Behind each open gate of a transformer bay, a loose wooden board keeps people away from live bushings. It lies in two supports, one at each side, and is lifted out upward before the transformer is rolled out.

Distances are from the bay's middle line.

- The board is 40 mm thick and 70 mm high, with edges rounded to 3 mm. Its underside is 1200 mm above the floor. One end lies at 1135 mm, the other at 1185 mm.
- The steel corner posts begin at 1195 mm and are 80 mm wide. The support sits on the face toward the transformer.
- The transformer reaches 1031.5 mm to each side at this height and must pass with the supports in place.
- Somebody leans on the board with 500 N, inward or down, even close to one support.
- -45 to +40 °C, damp.
- 160 a year, the same piece on both sides.

The support must bridge the gap between a post that begins at 1195 mm and a board that ends at 1135 mm. A hook 160 mm wide, from 1100 to 1260 mm, does so: 65 mm lies on the post and 35 mm under the shorter end. The transformer still passes with 68.5 mm to spare. The section is the same along its whole width, so one piece suits both sides.

It is S235 sheet, 4 mm thick, bent twice, welded to the post and painted with the frame. The inside is 48 mm wide. The 4 mm on each side of the board keeps it off the inside radii, so it lies flat. The front lip is 50 mm high and the back 90 mm: the board must be raised 50 mm before it can slip inward, and 90 mm to come out toward the gate.

The hooks alone don't hold the board endways. Pushed 35 mm toward its longer end, it drops off the hook at the shorter one, and the wall is 90 mm away. The board's designer is therefore asked for two hanger bolts M8 x 60, upright in its underside at 1090 mm to each side and standing 20 mm out. They meet the hooks' inner edges after 6 mm, so that 29 mm of the shorter end stays on its hook. They have no heads to catch under the hooks when the board is lifted out. The board must not be put to use without them.

Pushed inward at its upper edge, the board tips over the lip and presses on the lip's top with up to 500 x 70 / 50 = 700 N. Spread at 45° from the last 29 mm of the board to 79 mm at the bend, this gives 700 x 52 / (79 x 4² / 6) = 173 MPa, about three quarters of the yield.

The part in OpenSCAD (millimetres):

```openscad
// Barrier hook. x = 0 is the middle of its width, 1180 from the bay's middle line;
// y = 0 is the post's face, and z = 0 the board's underside.

$fn = 96;

HOOK_X = [1100, 1260];
thickness = 4;
radius = thickness;
points = [[2, 90], [2, -2], [54, -2], [54, 50]];

function arc(middle, r, start, end, steps = $fn / 4) =
    [for (k = [0:steps])
        let (a = start + (end - start) * k / steps)
        middle + r * [cos(a), sin(a)]];

// The section of a sheet or bar that is bent along a middle line; the inside radius is one thickness.
module folded() {
    side = [thickness / 2, 0];
    bend = radius + thickness / 2;
    left = points[1] + [bend, bend];
    right = points[2] + [-bend, bend];

    polygon(concat(
        [points[0] - side],
        arc(left, radius + thickness, 180, 270),
        arc(right, radius + thickness, 270, 360),
        [points[3] + side, points[3] - side],
        arc(right, radius, 360, 270),
        arc(left, radius, 270, 180),
        [points[0] + side]
    ));
}

rotate([90, 0, 90])
    linear_extrude(height = HOOK_X[1] - HOOK_X[0], center = true)
        folded();
```
